A ventilation fan is driven by a motor whose eight magnets turn round a fixed core. The core carries twelve coils, one to a tooth.

- Torque is 1.5 Nm at 1,900 rpm.
- The core is pressed onto an aluminium tube, up to a shoulder, which is the datum. The tube's seat is 35.03 mm in diameter for 27 mm, then 34.8 mm.
- A keyway in the tube is 3.1 mm wide at the shoulder and wider towards the open end. Its floor is at most 16.6 mm from the axis. One tooth must be centred on it, as the winding's pins have to meet holes above.
- The magnets' inner faces lie on 85.6 mm, from 2 mm above the datum to 42 mm below. The air gap is to be 0.5 to 1.0 mm.
- Each coil has 140 turns of 0.5 mm wire. The winding needle needs a 1.8 mm lane between slot linings 0.9 mm thick.
- Make 20,000 a year.

With eight poles at 1,900 rpm the field alternates at 1,900 / 60 x 4 = 127 Hz, and solid steel would heat up with eddy currents. The core is therefore 80 sheets of 0.5 mm electrical steel. At 20,000 a year a progressive die pays, and it stamps and interlocks them.

An outside diameter of 84 mm leaves a 0.8 mm air gap. The 40 mm length lies fully under the magnets. The torque is 36 N at the rim, or 3.4 kPa over the core's surface, which is modest.

Slot mouths are 3.8 mm wide, so 2.0 mm stays open between the linings for the needle. Each slot has 188 mm² for 280 x 0.196 = 55 mm² of copper, which leaves room for linings and lane. Teeth are 5 mm wide. The yoke is at least 4 mm, enough because each tooth's flux divides both ways.

The 35 mm bore grips the seat by 0.03 mm. A 3 mm key in line with one tooth sets the angle.

The model, in CadQuery:

```python
"""Stator stack. The origin is on the axis at mid-length, so the tube's shoulder, the datum, lies at z = 20."""

import math

import cadquery as cq

SLOTS = 12
STATOR_R = 42
STATOR_BORE = 35
STACK_L = 40
YOKE_R = 21.5
SHOE_R = 38.5
TOOTH_W = 5
SLOT_GAP = 3.8
STATOR_KEY_W = 3
STATOR_KEY_R = 16.7

FLAT_TO_CORNER = 1 / math.cos(math.pi / SLOTS)

stator_slots = (
    cq.Sketch()
    .regularPolygon(SHOE_R * FLAT_TO_CORNER, SLOTS, 180 / SLOTS)
    .regularPolygon(YOKE_R * FLAT_TO_CORNER, SLOTS, 180 / SLOTS, mode="s")
    .parray(STATOR_R / 2, 0, 360, SLOTS)
    .rect(STATOR_R, TOOTH_W, mode="s")
    .reset()
)

slot_mouths = (
    cq.Workplane("XY")
    .polarArray(SHOE_R, 180 / SLOTS, 360, SLOTS)
    .rect(10, SLOT_GAP)
    .extrude(STACK_L / 2, both=True)
)

# key
key = cq.Workplane("XY").box(2, STATOR_KEY_W, STACK_L).translate((STATOR_KEY_R + 1, 0, 0))

# 80 laminations, drawn as one solid
stack = (
    cq.Workplane("XY")
    .circle(STATOR_R)
    .circle(STATOR_BORE / 2)
    .extrude(STACK_L / 2, both=True)
    .union(key)
    .cut(cq.Workplane("XY").placeSketch(stator_slots).extrude(STACK_L / 2, both=True))
    .cut(slot_mouths)
)

result = stack
```
